- Purpose: keep a spare connector opening shut until a customer needs it; it may then be replaced by one with a socket.
- Datum: centre of the opening, on a flat vertical steel panel. The opening is 84 mm wide and 16 mm high.
- M4 threads in the panel at ±52 mm across and ±7 mm up.
- Room on the panel: screw heads begin 14.2 mm below the centre, and a fold begins 17.7 mm above it.
- No load but knocks and the pull of its own screws.
- Weld spatter and metal dust outside, live terminals inside.
- Needed: 1,500 a year.

This is a plain blank that should cost little, because some customers will throw it away. A 118 × 26 mm rectangle covers the opening by 17 mm at each end and 5 mm above and below. It stays 1.2 mm clear of the screw heads below and 4.7 mm clear of the fold above.

Spatter rules out thin plastic, so it is DC01 sheet, 2 mm thick, cut by laser. It needs no fold: four screws at the corners hold it flat over the narrow opening.

The 4.5 mm holes leave 0.5 mm of play on M4. At least 3.7 mm of metal remains between each hole and the edge. The corners have a 2 mm radius.

CAD program (CadQuery, mm):

```python
"""Spare socket plate. x runs up the panel and y across it; the opening's centre is at x = -18, y = 106, and z = 0 is the panel's outer face."""

import cadquery as cq

LID_SHEET = 2
SPARE_SCREWS = [(u, v) for u in (-25, -11) for v in (54, 158)]

result = (
    cq.Workplane("XY", origin=(-18, 106, 0))
    .rect(26, 118)
    .extrude(LID_SHEET)
    .edges("|Z")
    .fillet(2)
    .cut(cq.Workplane("XY").pushPoints(SPARE_SCREWS).circle(4.5 / 2).extrude(LID_SHEET))
)
```
